Where each wheel of a sewer crawler meets the hull, sand can pack into the gap and grind away the axle seal. A fixed ring has to keep it out. Measured outwards from the hull's flank, along the axle:

- A fixed boss, 30 mm in diameter, stands out 9.5 mm round the axle.
- The wheel's flat inner face turns at 7 mm, at 85 rpm. It reaches from 32 mm diameter outwards, and can move 0.1 mm along the axle.
- The nearest cover screws' recesses begin 28 mm from the axle's centre and must stay open.
- The ring lives in wet grit, and may touch the wheel without harm.
- It is replaced with the seal, so it needs no fasteners of its own.
- 900 a year.

Acetal doesn't rust or swell much in water, and it does little harm if it rubs the wheel. At 900 a year it is turned from bar.

The bore is 29.92 mm, so the ring presses onto the 30 mm boss with 0.08 mm of grip and needs no screw. It starts at the flank and ends at 6.4 mm, which leaves 0.6 mm to the wheel. That is six times the wheel's end play, yet keeps coarse grit out.

The outside is 48 mm. Grit must then work inwards through about 6 mm of narrow gap before it reaches the boss, and the cover screws stay 4 mm clear. The outer edge towards the wheel has a 1.5 mm chamfer.

CAD program (build123d, mm):

```python
"""Grit shield. z runs outwards along the axle from the crawler's centre plane; the hull's flank is at z = 37."""

from build123d import *

LEAD_IN = 0.4
TYRE_IN = 44
BOSS_D = 30
SHIELD_D = 48
BODY_HALF = 37


def section(corners):
    """Half a turned section, (radius, station) a corner; a third number chamfers that corner."""
    points = []
    for k, corner in enumerate(corners):
        here = Vector(corner[0], 0, corner[1])
        beside = [Vector(c[0], 0, c[1]) for c in (corners[k - 1], corners[(k + 1) % len(corners)])]
        points += [here + (b - here).normalized() * corner[2] for b in beside] if len(corner) > 2 else [here]
    return Face(Wire.make_polygon(points))


r, bore, end = SHIELD_D / 2, BOSS_D / 2 - 0.04, TYRE_IN - 0.6
with BuildPart() as shield:
    revolve(section([(bore, BODY_HALF, LEAD_IN), (r, BODY_HALF), (r, end, 1.5), (bore, end)]), Axis.Z)

result = shield.part
```
